A robot's front axle rocks about a lengthwise pivot so that both wheels follow the floor. This part carries the two gearmotors; one is needed per robot, 2,000 a year.

Datum: the pivot axis and the part's front face, in mm.

- Gearbox faces at 77.5 left and right, bodies inward, 37 across, axes 22.5 behind the front face and level with the pivot. Six M3 threads on a 31 circle, two of them level with the axis. Shafts 7 below, in 12 mm bosses.
- Flanged ball bearing, 11 across, entering the front face on the pivot.
- A flat rear plate closes the back at 45, with M3 screws at ±69.5 across and ±7 up.
- Rocks at least 6° each way. A deck lies 32 above the pivot and serves as the stop. A 50 wide strip passes underneath, its top 23 below the pivot.
- 66 N upward at each wheel, up to 39.5 outside the gearbox face; up to 25 N sideways at the floor, 40 below the shaft; 1.0 N m of torque.

Both gearboxes need a square wall and the back must close as a box, so the part is a U of 2 mm 5052-H32 with short returns, laser-cut and bent. The returns are bent first, then the ends.

It is 37 mm high, like the gearbox. At 159 mm wide, its top corners meet the deck after 10°, well past the 6° asked. The front wall's lower edge is notched 9 mm, because a straight edge would touch the strip at full swing.

Each gearbox has four screws. The two level holes would come within 1.3 mm of the bends.

The bearing's seat is reamed to 10.99 mm for a press fit, with a chamfered mouth on the outside. It is plugged during anodising, which would change its size. The seat and the returns' 4.2 mm holes for press-in nuts are made in one jig after bending, so the rear plate's bearing lines up.

The part in OpenSCAD (millimetres):

```openscad
// Swing frame. The origin is on the pivot at the front face; y is up and z runs to the rear.

$fn = 96;
eps = 0.01;

SHEET = 2;
BEND_R = 2;
BEND_OUT = SHEET + BEND_R;
M3_CLEAR = 3.4;
CLINCH_HOLE = 4.2;  // for M3 self-clinching nuts
CORNER_R = 1;
ACCESSORY_D = 3;
SHAFT_OFFSET = 7;
BOSS_HOLE = 12.3;
MOTOR_CIRCLE = 31;
FOUR_HOLES = [for (a = [60, 120, 240, 300])
    [MOTOR_CIRCLE / 2 * cos(a), SHAFT_OFFSET + MOTOR_CIRCLE / 2 * sin(a)]];
FRAME_HALF = 79.5;
FRAME_DEPTH = 45;
FRAME_H = 37;
FRAME_NOTCH = [51, 16];
FRAME_NOTCH_H = 9;
FRAME_SLOT_END = 72.5;
FRAME_SLOT_H = 3;
FRAME_SLOTS = [[62.5, -8.5], [58, -14.5]];  // inner end, height from the pivot
FRAME_HOLE_AT = [45.5, -13];
RETURN_L = 16;
RETURN_SCREW_X = 69.5;
RETURN_SCREW_PITCH = 14;
BEARING_SEAT = 10.99;
SEAT_MOUTH = 11.6;

module rounded_rect(size, r) {
    offset(r = r) offset(delta = -r) square(size, center = true);
}

// The bent sheet as a closed loop, seen from above.
module sheet_loop() {
    translate([0, 0, FRAME_DEPTH / 2])
        rotate([90, 0, 0])
            linear_extrude(FRAME_H, center = true)
                difference() {
                    rounded_rect([2 * FRAME_HALF, FRAME_DEPTH], BEND_OUT);
                    rounded_rect([2 * (FRAME_HALF - SHEET), FRAME_DEPTH - 2 * SHEET], BEND_R);
                }
}

// The gap at the rear between the two return legs, with their rounded corners.
module return_gap() {
    difference() {
        square([2 * (FRAME_HALF - RETURN_L + 2 * CORNER_R), FRAME_H + 2 * eps], center = true);
        for (side = [1, -1])
            translate([side * (FRAME_HALF - RETURN_L / 2), 0])
                rounded_rect([RETURN_L, FRAME_H], 2 * CORNER_R);
    }
}

// The notch clears the strip underneath.
module notch() {
    low = -FRAME_H / 2;
    polygon([
        [FRAME_NOTCH[1], low + FRAME_NOTCH_H],
        [FRAME_NOTCH[0], low],
        [FRAME_NOTCH[0], low - eps],
        [-FRAME_NOTCH[0], low - eps],
        [-FRAME_NOTCH[0], low],
        [-FRAME_NOTCH[1], low + FRAME_NOTCH_H]
    ]);
}

module frame_front_cuts() {
    notch();
    for (side = [1, -1]) {
        for (slot = FRAME_SLOTS)
            translate([side * (slot[0] + FRAME_SLOT_END) / 2, slot[1]])
                square([FRAME_SLOT_END - slot[0], FRAME_SLOT_H], center = true);
        translate([side * FRAME_HOLE_AT[0], FRAME_HOLE_AT[1]])
            circle(d = ACCESSORY_D);
    }
}

// Holes in the walls that a front gearbox is screwed to.
module frame_end_holes() {
    translate([0, -SHAFT_OFFSET, FRAME_DEPTH / 2])
        rotate([0, -90, 0])
            linear_extrude(2 * (FRAME_HALF + eps), center = true) {
                circle(d = BOSS_HOLE);
                for (p = FOUR_HOLES)
                    translate(p) circle(d = M3_CLEAR);
            }
}

module bearing_seat() {
    translate([0, 0, -eps]) {
        cylinder(d = BEARING_SEAT, h = SHEET + 2 * eps);
        cylinder(r1 = SEAT_MOUTH / 2 + eps, r2 = BEARING_SEAT / 2,
                 h = (SEAT_MOUTH - BEARING_SEAT) / 2 + eps);
    }
}

module frame() {
    difference() {
        sheet_loop();
        translate([0, 0, -eps])
            linear_extrude(SHEET + 2 * eps) frame_front_cuts();
        frame_end_holes();
        bearing_seat();
        translate([0, 0, FRAME_DEPTH - SHEET - eps])
            linear_extrude(SHEET + 2 * eps) {
                return_gap();
                for (side = [1, -1], way = [1, -1])
                    translate([side * RETURN_SCREW_X, way * RETURN_SCREW_PITCH / 2])
                        circle(d = CLINCH_HOLE);
            }
    }
}

frame();
```
